- Half of the free-running pulley at one end of a rubber drive track; two identical pieces, face to face, make the pulley.
- Belt: T5 teeth inside, 15.6 mm wide, outer face 22 mm from the axle's centre, where it runs on window glass. Nothing else may touch the glass.
- Axle: fixed, steel, 6 mm. Between its collar and its clip there are 17.4 mm for both hubs.
- Load: 98 N on the pair (90 N belt pull, 38 N from the glass, at right angles); 70 rpm.
- Wet, no regular greasing.
- 800,000 a year are needed.

A pulley with a flange at each side would need a mould that opens sideways. Split at its middle, each half has one flange and draws straight out. A peg at 12 mm on one side and a hole at 12 mm on the other let two equal halves lock with their teeth in line.

Acetal runs dry on steel. The 6.2 mm bores bear on 2 x 8.5 mm of axle, so 98 N gives 98/(17 x 6) = 1 MPa, at only 0.02 m/s.

There are 26 tooth grooves. The toothed face is 8 mm wide per half, which gives the belt 0.4 mm of side play. The flange has a radius of 21.3 mm and stays 0.7 mm off the glass. Six pockets between hub and rim keep the walls thin and even.

The model, in CadQuery:

```python
"""Idler pulley."""

import math
import cadquery as cq

DRAFT = 0.75
ROOT = 0.6

SHAFT_D = 6
PULLEY_TEETH = 26
PULLEY_R = 20.25
PULLEY_HALF = 9.3
FLANGE_R = 21.3
HUB_HALF = 8.5


def turned(points):
    """A figure of (radius, z) revolved about Z."""
    return cq.Workplane("XZ").polyline(points).close().revolve(360, (0, 0, 0), (0, 1, 0))


def pulley_pocket(top):
    """One of six between hub, rim and spokes."""
    inner, outer = 10.1 / 2, 34.8 / 2

    def corner(radius, side):
        # where the spoke's flank, 30 degrees from (1.1, 0), meets the circle
        reach = math.sqrt(radius**2 - (1.1 * math.sin(math.radians(30))) ** 2) - 1.1 * math.cos(math.radians(30))
        return 1.1 + reach * math.cos(math.radians(30)), side * reach * math.sin(math.radians(30))

    sketch = (
        cq.Sketch()
        .segment(corner(inner, -1), corner(outer, -1))
        .arc(corner(outer, -1), (outer, 0), corner(outer, 1))
        .segment(corner(outer, 1), corner(inner, 1))
        .arc(corner(inner, 1), (inner, 0), corner(inner, -1))
        .assemble()
        .vertices()
        .fillet(1)
    )
    return (
        cq.Workplane("XY", origin=(0, 0, top))
        .workplane(invert=True)
        .placeSketch(sketch)
        .extrude(top - 1.6, taper=DRAFT)
        .faces("<Z")
        .edges()
        .fillet(ROOT)
    )


rim = PULLEY_HALF - 1.3
part = cq.Workplane("XY").circle(PULLEY_R).extrude(rim)
groove = (
    cq.Workplane("XY")
    .polyline([(PULLEY_R - 1.4, -0.95), (PULLEY_R + 0.2, -1.6), (PULLEY_R + 0.2, 1.6), (PULLEY_R - 1.4, 0.95)])
    .close()
    .extrude(rim)
)
for k in range(PULLEY_TEETH):
    part = part.cut(groove.rotate((0, 0, 0), (0, 0, 1), 90 + 360 * k / PULLEY_TEETH))

part = part.union(
    turned([(0, rim), (FLANGE_R - 1, rim), (FLANGE_R, rim + 0.3), (FLANGE_R, PULLEY_HALF), (0, PULLEY_HALF)])
)
recess = cq.Workplane("YX", origin=(0, 0, PULLEY_HALF)).circle(35.2 / 2).extrude(PULLEY_HALF - rim + 1, taper=1)
part = part.cut(recess)
hub = cq.Workplane("XY", origin=(0, 0, rim - 1)).circle(9.8 / 2).extrude(HUB_HALF - rim + 1, taper=DRAFT)
part = part.union(hub)

pocket = pulley_pocket(rim - 1)
for k in range(6):
    part = part.cut(pocket.rotate((0, 0, 0), (0, 0, 1), 60 * k))

part = part.union(cq.Workplane("YX", origin=(12, 0, 0)).circle(2.5 / 2).extrude(1.5, taper=3))
part = part.cut(cq.Workplane("XY", origin=(-12, 0, 0)).circle(2.6 / 2).extrude(1.6))

# A straight hole, with a lead-in at the top.
bore_r = (SHAFT_D + 0.2) / 2
lead = 0.4
part = part.cut(
    turned([(0, HUB_HALF), (bore_r + lead, HUB_HALF), (bore_r, HUB_HALF - lead), (bore_r, 0), (0, 0)])
)

result = part
```
